Please design the shaft for the pivots of a rover's sprung wheel leg. It swings through 23 degrees in two flanged plastic bushes, bore 6 mm, each 6 mm long over its flange. Measured from the middle of the pivot, the bushes' outer faces are at 23.5 mm to each side.

A flat bar sits on each end. It has a flat-bottomed recess, 6 mm across and 2.5 deep, and is held by a flanged M3 x 10 screw at 1.1 N m, with 3.5 mm of bar under the head. Shaft and bars must turn as one frame, without pinching the bushes.

Each bar pulls up to 350 N across the shaft on a bump. There is dust and no lubrication. We need 48 a year.

The length follows from the bushes: 47 mm over their faces, plus 2.5 mm into each bar, plus 0.1 mm of play at each side, makes 52.2. The screws then clamp the bars against the shaft's ends and leave the bushes free.

The diameter is 5.96, which turns in the 6 mm bushes and enters the recesses. Stainless 303 needs no coating that could wear off in dry bushes, and it taps easily. The ends are faced and tapped, then the outside is ground centreless for a smooth running surface.

Each M3 thread is 7.5 deep, and the screw uses 6.5. At the bush's middle the load bends the shaft by 350 N x 4.35 mm = 1.5 N m. On the section left round the thread that is about 78 MPa, well within the steel. A 0.2 mm chamfer leads each end into its recess.

The model, in FreeCAD:

```python
"""Pivot shaft."""

import math
import FreeCAD as App
import Part
from FreeCAD import Vector

LEG_W = 45  # bracket and carrier, between the links
LINK_PILOT = 2.5
PIVOT_D = 6
BUSH_T = 1
LINK_Y = LEG_W / 2 + BUSH_T + 0.1  # a link's inner face
PITCH = {2: 0.4, 2.5: 0.45, 3: 0.5, 4: 0.7, 5: 0.8, 6: 1}


def core_of(d, deep):
    """Diameter and depth of the drilled hole under a thread."""
    return d - PITCH[d], deep + 2 * PITCH[d]


def drill(shape, bores):
    point = math.tan(math.radians(20))
    for at, way, d, deep in bores:
        core, core_deep = core_of(d, deep)
        shape = shape.cut(Part.makeCylinder(d / 2, deep, at, way))
        shape = shape.cut(Part.makeCylinder(core / 2, core_deep, at, way))
        shape = shape.cut(Part.makeCone(core / 2, 0, point * core / 2, at + way * core_deep, way))
    return shape


SHAFT_L, SHAFT_R = 2 * (LINK_Y + LINK_PILOT), (PIVOT_D - 0.04) / 2
SHAFT_BORES = [(Vector(0, 0, s * SHAFT_L / 2), Vector(0, 0, -s), 3, 7.5) for s in (1, -1)]  # the two screws are tightened against each other to 1.1 N m: 115 MPa on the link

shaft = Part.makeCylinder(SHAFT_R, SHAFT_L, Vector(0, 0, -SHAFT_L / 2))
shaft = shaft.makeChamfer(0.2, [e for e in shaft.Edges if isinstance(e.Curve, Part.Circle)])
shaft = drill(shaft, SHAFT_BORES)

result = shaft.removeSplitter()
Part.show(result)
```
